- Closes the strap that holds a wearer's thigh in a walking exoskeleton.
- The strap is loop-faced and 74 mm wide. Its ends overlap by 220 mm, with a 2 mm gap between them; the tape is sewn under the outer end and hooks onto the inner one.
- Datum: the free edge of the outer end. From there the middle of the gap runs 23 mm straight, turns 90° on a 62.5 mm radius, and runs straight on across the front of the thigh.
- The cuff takes 910 N, half on each side of the strap.
- This hook and loop holds 8 N/cm² in shear.
- The strap may be let out by 75 mm, and the closure must hold fully even then.
- Opened and closed daily, against clothing. 100 a year.

Half the cuff's force, 455 N, pulls on the closure. At 8 N/cm² that needs 57 cm². Lint and wear weaken hooks, so I want well over that.

The tape is 70 mm wide, which keeps its hooks 2 mm inside the strap's edges and off the clothes. Letting the strap out by 75 mm leaves 145 mm of overlap, so that sets the length: about 146 mm, made of 23 mm straight, 98 mm round the corner and 25 mm across the front. The area is 102 cm², which holds about 820 N, 1.8 times the pull.

It is 2 mm hook tape, cut hot to length, which also seals the ends. It is cut as a plain strip and takes its bend from the strap.

The part in CadQuery (millimetres):

```python
"""Thigh hook tape, as it lies on the left thigh. The origin is on the axis of the exoskeleton's thigh tube, at the middle of the tape's width.
The brief's datum, the free edge of the strap's outer end, is at y = 6; the path runs in the middle of the gap and ends level with that edge, at x = -175.5."""

import cadquery as cq

STRAP_T = 3
TAPE_T = 2
THIGH_INNER, THIGH_OUTER, THIGH_FRONT, THIGH_BACK, THIGH_R = -173, -28, -77, 66, 60
THIGH_TAPE_W = 70

LAP = STRAP_T + TAPE_T

# Distances of the tape's two faces from the thigh's inner and front lines
near = LAP / 2 - TAPE_T / 2
far = LAP / 2 + TAPE_T / 2

# Ends of the tape, and the centre of its bend
end_x, end_y = THIGH_OUTER - THIGH_R, THIGH_BACK - THIGH_R
bend_x, bend_y = THIGH_INNER + THIGH_R, THIGH_FRONT + THIGH_R

result = (
    cq.Workplane("XY")
    .moveTo(end_x, THIGH_FRONT - far)
    .lineTo(bend_x, THIGH_FRONT - far)
    .tangentArcPoint((THIGH_INNER - far, bend_y), relative=False)
    .lineTo(THIGH_INNER - far, end_y)
    .lineTo(THIGH_INNER - near, end_y)
    .lineTo(THIGH_INNER - near, bend_y)
    .tangentArcPoint((bend_x, THIGH_FRONT - near), relative=False)
    .lineTo(end_x, THIGH_FRONT - near)
    .close()
    .extrude(THIGH_TAPE_W / 2, both=True)
)
```
